A tug's wheel gears run just above a dusty floor and need a closed bath of grease. This cover closes them against a flat steel side plate.

Origin: wheel axis, on the plate's face; the pinion's axis is at x = −72 mm.
- Gear: 112 mm tip diameter, from 4 to 20 mm off the plate.
- Pinion: 40 mm tip diameter, up to 21 mm off; then a 24 mm washer and a screw head, ending at 26.3 mm.
- The wheel's hub comes out through the cover: 80 mm in diameter, with a standard 80 × 100 × 10 mm lip seal.
- The wheel's rim turns 38 mm off the plate. The floor is 80 mm below the axis.
- The plate has holes for M5 screws at (48, ±48) and (−58, ±42), and for a 6 mm dowel at (36, −54). A second 6 mm dowel, at (−78, 32), sits in a slot 8 mm long that points at the first.
- Grease must be topped up without opening it. 240 a year.

The seal has to run true to the hub, so its seat and the dowel holes are milled in one set-up, from 6061-T6 plate. At 240 a year that needs no mould, and aluminium keeps the wheel unit light.

The case is 35 mm deep, 3 mm short of the turning rim. Its 124 mm height leaves 18 mm over the floor. The gear pocket is 117 mm across and 22.5 mm deep, which gives 2.5 mm round the gear and beyond it. The pinion's pocket is 46 mm, with a deeper 30 mm recess for washer and screw.

The seal goes in from the open side against a 2 mm lip. The open face is set on the plate with liquid gasket, and the four M5 threads are blind, to keep the grease in. An M6 hole in the nose takes a nipple that feeds straight into the pinion's pocket. The outer wall beside the gear is 3.5 mm at its thinnest.

CAD program (build123d, mm):

```python
"""Gear case. Its open face lies on z = 0 about the wheel's axis; the pinion is at -x."""

from build123d import *

MODULE = 2
GEAR_TEETH = 54
PINION_TEETH = 18
CENTRES = MODULE * (GEAR_TEETH + PINION_TEETH) / 2
MOTOR = 60
DOWEL_D = 6
DOWEL_L = 16
CASE_R, CASE_NOSE, CASE_T, CASE_CORNER, CASE_DEEP = 62, 104, 35, 14, 22.5
GEAR_ROOM, PINION_ROOM, WASHER_ROOM, WASHER_DEEP, NECK_ROOM, CASE_SEAL, CASE_SEAL_W, NIPPLE_AT = 117, 46, 30, 29, 84, 100, 10, 14  # DIN 3760 seal
SEAL_SEAT = CASE_DEEP + CASE_SEAL_W + 0.5
CASE_SCREWS, CASE_DOWELS = [(x, s * y) for x, y in ((48, 48), (-58, 42)) for s in (1, -1)], [(-78, 32), (36, -54)]
PITCH = {3: 0.5, 4: 0.7, 5: 0.8, 6: 1, 8: 1.25, 10: 1.5, 12: 1.75}
LEAD_IN = 0.5
X, Y, Z = Vector(1, 0, 0), Vector(0, 1, 0), Vector(0, 0, 1)
UP, DOWN = (Align.CENTER, Align.CENTER, Align.MIN), (Align.CENTER, Align.CENTER, Align.MAX)
CUT = Mode.SUBTRACT


def at(origin, z=Z, x=None):
    """A place whose z axis points along z."""
    return Location(Plane(origin, x or (Y if abs(z.X) > 0.9 else X), z))


def disc(d, z0, z1, mode=Mode.ADD, centre=(0, 0)):
    with Locations((*centre, z0)):
        Cylinder(d / 2, z1 - z0, align=UP, mode=mode)


def drill(places, d, depth):
    """Holes that go down from their places."""
    with Locations(*places):
        Cylinder(d / 2, depth, align=DOWN, mode=CUT)


def tap_blind(places, d, depth):
    """Blind threads, with the tap drill three pitches deeper."""
    drill(places, d, depth)
    drill(places, d - PITCH[d], depth + 3 * PITCH[d])


def lead_in(part, rims, size=LEAD_IN):
    """Chamfers the round edges given as (diameter, z)."""
    circles = part.edges().filter_by(GeomType.CIRCLE)
    chamfer([e for e in circles if any(abs(2 * e.radius - d) < 0.2 and abs(e.arc_center.Z - z) < 0.01 for d, z in rims)], size)


def polygon(corners, r=0, plane=Plane.XY):
    with BuildSketch(plane) as shape:
        with BuildLine():
            Polyline(*corners, close=True)
        make_face()
        if r:
            fillet(shape.vertices(), r)
    return shape.sketch


CASE_NIPPLE = at((-CASE_NOSE, 0, NIPPLE_AT), -X)

side = [(CASE_R, CASE_R), (CASE_CORNER - CASE_R, CASE_R), (-CASE_NOSE, MOTOR / 2)]
with BuildPart() as case:
    extrude(polygon(side + [(x, -y) for x, y in side[::-1]], CASE_CORNER), amount=CASE_T, dir=Z)
    for d, depth in ((GEAR_ROOM, CASE_DEEP), (CASE_SEAL, SEAL_SEAT), (NECK_ROOM, CASE_T)):
        disc(d, 0, depth, CUT)
    for d, depth in ((PINION_ROOM, CASE_DEEP), (WASHER_ROOM, WASHER_DEEP)):
        disc(d, 0, depth, CUT, (-CENTRES, 0))
    lead_in(case, [(CASE_SEAL, CASE_DEEP)])
    tap_blind([at((x, y, 0), -Z) for x, y in CASE_SCREWS], 5, 12)
    drill([at((x, y, 0), -Z) for x, y in CASE_DOWELS], DOWEL_D, DOWEL_L / 2 + 1)
    drill([CASE_NIPPLE], 6, CASE_NOSE - CENTRES)

result = case.part
```
